A small camera, held by an M2 screw in each side, sits between two upright plates at the nose of a quadcopter. Design that plate; both sides use the same one.

- It stands between two decks 35 mm apart. The lower deck is 3 mm thick, the upper 2 mm.
- The lower deck has two slots, 8.3 x 2.8 mm, with centres 23 mm apart fore and aft. The upper deck has one like them, centred 10 mm behind the front slot. Its front edge is 4 mm ahead of the front slot's centre.
- The camera's side screw sits about 19 mm above the lower deck and 6.5 mm ahead of the front slot's centre. The pilot must be able to shift it and set its tilt by hand.
- A 100 N knock on the nose is shared by two plates.
- The plate should come out without tools once the upper deck is off.
- 4,000 a year.

With slots above and below, the plate can be trapped by the decks and needs no screws. It has two 8 mm tabs below and one above. The body is 34.8 mm high in the 35 mm gap, so the upper deck can close. Only the nose rises 2 mm higher, 1.5 mm ahead of that deck's edge. The lower tabs are 2.7 mm long and stay inside the 3 mm deck.

It is routed from 2.5 mm phenolic laminate, which leaves 0.3 mm of play in the slots. A round cutter can't leave a sharp corner at a tab's root, so each root has a 0.9 mm radius relief. Without it the shoulders would ride on the corner.

The 0.5 mm radius at a lower tab's tip leaves 2.2 mm of its end flat. Half of the knock, 50 N, on the end of one lower tab is 50 / (2.5 × 2.2) ≈ 9 MPa.

Three parallel slots, 8.5 x 2.2 mm, slant up toward the nose at 26°. They give the M2 screw a choice of height and reach, and the camera tilts about it. The nose runs forward to a rounded point beside the camera.

The model, in CadQuery:

```python
"""Camera cheek, drawn flat: x runs aft, with the front slot's centre at -119, and y is the height above the lower deck."""

import cadquery as cq

TOP_T = 2
CHEEK_T = 2.5
M2_HOLE = 2.2
POST_H = 35
CHEEK_PLAY = 0.2
CHEEK_H = POST_H - CHEEK_PLAY
CHEEK = [(-89, 0, 0), (-89, 11.5, 5), (-118, 14, 3.5), (-101, CHEEK_H - 2.5, 2), (-101, CHEEK_H, 0), (-124.5, CHEEK_H, 0.9), (-124.5, CHEEK_H + TOP_T, 0),
         (-127.5, CHEEK_H + TOP_T, 1.5), (-139, 19.5, 7), (-127.5, 0, 0)]
TAB_L = 8
TAB_R = 0.5
FOOT_TAB_H = 2.7
RELIEF_R = 0.9  # room for the cutter in the corners at the tabs' roots
TOP_TAB_Y = -109
FOOT_TABS_Y = (-96, -119)
TILT_SLOT_AT, TILT_SLOT_L, TILT_SLOT_PITCH, TILT_SLOT_ANGLE = (-125.5, 19), 8.5, 6.3, 26


def outline(corners):
    """A plate, CHEEK_T thick, through corners (x, y) or (x, y, radius)."""
    plate = cq.Workplane("XY").polyline([c[:2] for c in corners]).close().extrude(CHEEK_T)
    for x, y, *radius in corners:
        if radius and radius[0]:
            plate = plate.edges("|Z").edges(cq.selectors.NearestToPointSelector((x, y, CHEEK_T / 2))).fillet(radius[0])
    return plate


tabs = [(y, 0, -FOOT_TAB_H) for y in FOOT_TABS_Y] + [(TOP_TAB_Y, CHEEK_H, TOP_T)]
cheek = outline(CHEEK)
for at, root, height in tabs:
    left, right = at - TAB_L / 2, at + TAB_L / 2
    cheek = cheek.union(outline([(left, root), (right, root), (right, root + height, TAB_R), (left, root + height, TAB_R)]))

# Reliefs at the tabs' roots let the shoulders seat
reliefs = (
    cq.Workplane("XY")
    .pushPoints([(at + way * (TAB_L / 2 + RELIEF_R), root) for at, root, _ in tabs for way in (-1, 1)])
    .circle(RELIEF_R)
    .extrude(CHEEK_T)
)
tilt_slots = (
    cq.Workplane("XY")
    .rarray(1, TILT_SLOT_PITCH, 1, 3)
    .slot2D(TILT_SLOT_L, M2_HOLE)
    .extrude(CHEEK_T)
    .rotate((0, 0, 0), (0, 0, 1), -TILT_SLOT_ANGLE)
    .translate((*TILT_SLOT_AT, 0))
)

result = cheek.cut(reliefs).cut(tilt_slots)
```
